This conductor brings 630 A, and 20 kA for 4 s, through the wall of an outdoor breaker to a line jumper that lies 145 mm to the side of the hole. Measured from the wall's outer face on the hole's axis, its inner end plugs into a spring contact for a 20 mm rod, 66 to 84 mm inside; outside, it ends in a flat palm parallel to the axis, with two 13 mm holes 278 and 318 mm out. Cast insulation grips it up to a point 117 mm aside and 220 mm out, after a straight first 32 mm, and the line pulls outward with 500 N. Yearly need: 6,000.

One piece of copper from contact to palm avoids a joint that would heat up inside the insulation. I take 20 mm round bar, ETP, tinned: 630 / 314 = 2.0 A/mm².

From the straight start it bends out by 35° on a centre-line radius of 68, runs straight on the slant, and turns back as it flattens. The palm is 40 x 8, or 320 mm², almost the section of the rod, so the end can be pressed flat without adding or trimming metal. It ends 338 out, 20 beyond the last hole.

The pull acts 28 mm to the side of where the insulation lets go: 500 x 28 / 785 = 18 MPa, which is harmless. The inner end stops 81 inside, 3 short of the contact's end, and has a 1 mm chamfer to lead it into the spring contact.

The model, in CadQuery:

```python
"""Bent conductor."""

import math
import cadquery as cq


def polar(radius, angle, at=(0, 0)):
    return at[0] + radius * math.cos(math.radians(angle)), at[1] + radius * math.sin(math.radians(angle))


PHASE_PITCH = 135
PALM_PITCH = 280
PALM_W, PALM_T, PALM_END, PALM_HOLE = 40, 8, 338, 13  # bar end 40
PALM_HOLES = (20, 60)  # from the end
ROD_D = 20
ROD_INSIDE = 81
FLANGE_T = 24
CLAMP_T = 8
NECK_START = FLANGE_T + CLAMP_T
SPLAY = 35
SPLAY_R = 68
ROD_LEAD, PALM_FLAT, PALM_TAPER, PALM_BEND_R = 1, 74, 23, 30  # the rod's lead-in; its flattened end; the bend back to the palm
PALM_OUT, SPLAY_RISE = PALM_PITCH - PHASE_PITCH, polar(SPLAY_R + PALM_BEND_R, 180 - SPLAY, (SPLAY_R + PALM_BEND_R, NECK_START))
SPLAY_SLANT = (PALM_OUT - SPLAY_RISE[0]) / math.sin(math.radians(SPLAY))
PALM_STRAIGHT = PALM_END - polar(SPLAY_SLANT, 90 - SPLAY, SPLAY_RISE)[1]


def splay_plane(beyond=0, turn=0):
    """Square to the splayed rod, its x direction turned about the rod."""
    x, z = polar(beyond, 90 - SPLAY, polar(SPLAY_R, 180 - SPLAY, (SPLAY_R, NECK_START)))
    s, c = math.sin(math.radians(SPLAY)), math.cos(math.radians(SPLAY))
    along, across = polar(1, turn)
    return cq.Plane(origin=(x, 0, z), xDir=(along * c, across, -along * s), normal=(s, 0, c))


def palm(round_end, across):
    """The rod is flattened from round_end on."""
    flat = PALM_END - PALM_FLAT
    bar = cq.Workplane("XY", origin=(across, 0, flat)).rect(PALM_W, PALM_T)
    rod_end = cq.Workplane(round_end).circle(ROD_D / 2)
    taper = cq.Solid.makeLoft([rod_end.val(), bar.val()])
    holes = (
        cq.Workplane("XZ", origin=(across, 0, PALM_END))
        .pushPoints([(0, -z) for z in PALM_HOLES])
        .circle(PALM_HOLE / 2)
        .extrude(PALM_T, both=True)
    )
    return bar.extrude(PALM_END - flat).cut(holes).union(cq.Workplane(obj=taper))


bare = SPLAY_SLANT + PALM_BEND_R * math.radians(SPLAY) + PALM_STRAIGHT - PALM_FLAT - PALM_TAPER

straight = (
    cq.Workplane("XY", origin=(0, 0, -ROD_INSIDE))
    .circle(ROD_D / 2)
    .extrude(ROD_INSIDE + NECK_START)
    .faces("<Z")
    .chamfer(ROD_LEAD)
)
bend = (
    cq.Workplane("XY", origin=(0, 0, NECK_START))
    .circle(ROD_D / 2)
    .revolve(SPLAY, (SPLAY_R, 0, 0), (SPLAY_R, 1, 0))
)
slant = cq.Workplane(splay_plane()).circle(ROD_D / 2).extrude(bare)

# the round end's seam lies at -45 degrees, which sets how the taper is ruled
result = straight.union(bend).union(slant).union(palm(splay_plane(bare, -45), PALM_OUT))
```
